This is the dry housing of an echosounder that is lowered to 1500 m in the sea. Sizes are in mm, measured along the axis from either end face.

- Withstand 15.1 MPa outside and 246 kN on each end.
- The two caps bear on the end faces, 849 apart.
- Each cap enters 34 with a spigot of 122.9 h8. It carries 3.5 cord seals at 9 to 13.7 and 16 to 20.7, and at 23 to 30 a contact spring of 123.4 free diameter that needs bare metal.
- On deck a split ring holds each cap. Its channel is 139.6 in diameter; its lip, of 135.6 bore, hooks behind the tube's end from 12.4 to 17. The lip's bore is chamfered 0.5 at 12.4 and 1.5 at 17. The ring is 144 outside and should lie flush. Water gets under it.
- Battery and electronics up to 118 across slide through.
- Clamps grip a diameter of 144.
- The outside is painted yellow. Through the contact spring, a zinc anode on each cap guards what stays bare.
- 60 a year.

The light way to carry 15.1 MPa is a plain thick tube, so I start from drawn 6061-T6, 144 outside and 120 inside. Hoop stress at the bore is 2 × 15.1 × 72²/(72² - 60²) = 99 MPa, against a yield of about 240.

The lathe does both ends alike. A land of 123 H8, reaching 38 deep, takes the spigot; its 1.5 depth cleans up a drawn wall that is 10 % thin. A 15° lead-in, 3 long, eases the seals in.

Outside, a flange of 139, 12 thick, and a neck of 135 take the ring. The neck's wall is only 6. As a long tube it would see 178 MPa, but it is 5.6 long between flange and barrel, and 145 is the estimate. Radii of 0.8 and 2.5 soften its corners. This is the spot to watch in the pressure test.

There are no holes, so nothing else can leak.

The paint covers the neck and the flange's outside too, since water gets under the ring. The lands and the end faces are masked, so that the springs meet bare metal and the caps bear on it.

The part in CadQuery (millimetres):

```python
"""Pressure tube."""

import math
import cadquery as cq

CYLINDER_D = 144
CYLINDER_L = 923
BORE_D, LAND_D, LAND_L, LEAD_IN, LEAD_ANGLE = 120, 123, 38, 3, 15  # seal lands H8, deep enough to clean up a drawn wall that is 10 % thin
LOWER_LIP, UPPER_LIP, INNER_LIP = 15, 43, 5
FLANGE_D = 139
FLANGE_H = 8
TUBE_FLANGE_H = 12
NECK_D = 135
NECK_ROOTS, FLANGE_EDGE = (0.8, 2.5), 0.3  # radii toward flange and barrel: the 6 wall between them bears 145 MPa at 1500 m, a factor of 1.65 on yield
SEAM = 0.6
EDGE = 0.5
TUBE_L = CYLINDER_L - LOWER_LIP - UPPER_LIP - 2 * FLANGE_H
NECK_END = TUBE_FLANGE_H + INNER_LIP + SEAM


def neck_edges(body, *heights):
    circles = body.edges("%CIRCLE").filter(lambda e: abs(e.radius() - NECK_D / 2) < 0.01)
    return circles.filter(lambda e: any(abs(e.Center().z - z) < 0.01 for z in heights))


def tube_end():
    """One end of the tube's half section, from the bore round to the outside."""
    lead = LEAD_IN * math.tan(math.radians(LEAD_ANGLE))
    inside = [(BORE_D / 2, LAND_L + LEAD_IN), (LAND_D / 2, LAND_L), (LAND_D / 2, LEAD_IN), (LAND_D / 2 + lead, 0)]
    outside = [(FLANGE_D / 2 - FLANGE_EDGE, 0), (FLANGE_D / 2, FLANGE_EDGE), (FLANGE_D / 2, TUBE_FLANGE_H - FLANGE_EDGE), (FLANGE_D / 2 - FLANGE_EDGE, TUBE_FLANGE_H),
               (NECK_D / 2, TUBE_FLANGE_H), (NECK_D / 2, NECK_END), (CYLINDER_D / 2 - EDGE, NECK_END), (CYLINDER_D / 2, NECK_END + EDGE)]
    return inside, outside


inside, outside = tube_end()
end = inside + outside
tube = (
    cq.Workplane("XZ")
    .polyline(end + [(r, TUBE_L - z) for r, z in reversed(end)])
    .close()
    .revolve(360, (0, 0, 0), (0, 1, 0))
)
for z, radius in zip((TUBE_FLANGE_H, NECK_END), NECK_ROOTS):
    tube = neck_edges(tube, z, TUBE_L - z).fillet(radius)

result = tube
```
